Three small planet gears drive the slow side of a prosthetic hand's gearbox. Design the carrier that collects their torque and passes it to a shaft.

Zero is the planets' end face. They run on 2 mm pins at a radius of 4.95 mm, 120° apart, and stand on the far side of zero. The ring gear round them reaches 0.4 mm past zero, with its tooth tips on 14.85 mm. The shaft comes from the other side and ends in a 3.64 mm square, which is pressed into the carrier. On that side the frame's floor lies at 3.2 mm. A 7 mm hole in it leads on to a bush, whose end face at 4.3 mm takes the carrier's thrust.

The torque reaches 0.875 N m at about 180 rpm, in grease. We make 300 gearboxes a year, each with one carrier.

Each pin carries 875/3/4.95 = 59 N and stands out on one side only, so it needs a firm hold. A disc 2.6 mm thick gives that, with holes of 1.98 mm for a press fit. The disc is 14 mm across. It turns inside the ring gear's tips with 0.4 mm to spare and leaves 1 mm of metal outside the pins.

The disc starts 0.2 mm from the planets and ends 0.4 mm short of the frame's floor. A hub of 6.7 mm goes on into the hole and stops 0.1 mm from the bush. It does two jobs: its end is the thrust face, and it lengthens the square's grip from 2.6 to 4 mm. At the square's corners its wall is 0.8 mm, which is why I choose 42CrMo4 over a plain steel.

It is turned and drilled, and the square is broached right through, to 3.6 mm for the press fit.

CAD program (CadQuery, mm):

```python
"""Planet carrier, drawn at its place in the gearbox: the planets' end face lies at z = 30.8, and z runs on toward the frame's floor."""

import cadquery as cq

PRESS = 0.02  # interference of press fits
SUN = (0.3, 15, 0)
PLANET = (0.3, 18, 0)
GEAR_BOSS_TOP = 42.7
CARRIER_BUSH_D = 7
PIN_D = 2
BALL_BEARING = (3, 7, 3)  # 683
SUN_BEARING_Z = 23.7
WASHER_Z, PLANET_WASHER_T = SUN_BEARING_Z + BALL_BEARING[2], 0.5
RING_Z = WASHER_Z + PLANET_WASHER_T
PLANET_W = 3.5
PLANET_Z, PLANET_R = RING_Z + 0.1, SUN[0] * (SUN[1] + PLANET[1]) / 2
CARRIER_Z, CARRIER_T, CARRIER_D = PLANET_Z + PLANET_W + 0.2, 2.6, 14
CARRIER_SQUARE = 3.6
CARRIER_BUSH_L = 7.6
CARRIER_FLOAT = 0.1
CARRIER_HUB_TOP = GEAR_BOSS_TOP - CARRIER_BUSH_L - CARRIER_FLOAT

carrier = (
    cq.Workplane("XY", origin=(0, 0, CARRIER_Z))
    .circle(CARRIER_D / 2)
    .extrude(CARRIER_T)
    .faces("<Z")
    .edges()
    .chamfer(0.15)
    .faces(">Z")
    .workplane()
    .circle((CARRIER_BUSH_D - 0.3) / 2)
    .extrude(CARRIER_HUB_TOP - CARRIER_Z - CARRIER_T)
    .faces(">Z")
    .workplane()
    .rect(CARRIER_SQUARE, CARRIER_SQUARE)
    .cutThruAll()
    .polarArray(PLANET_R, 0, 360, 3)
    .circle((PIN_D - PRESS) / 2)
    .cutThruAll()
)

result = carrier
```
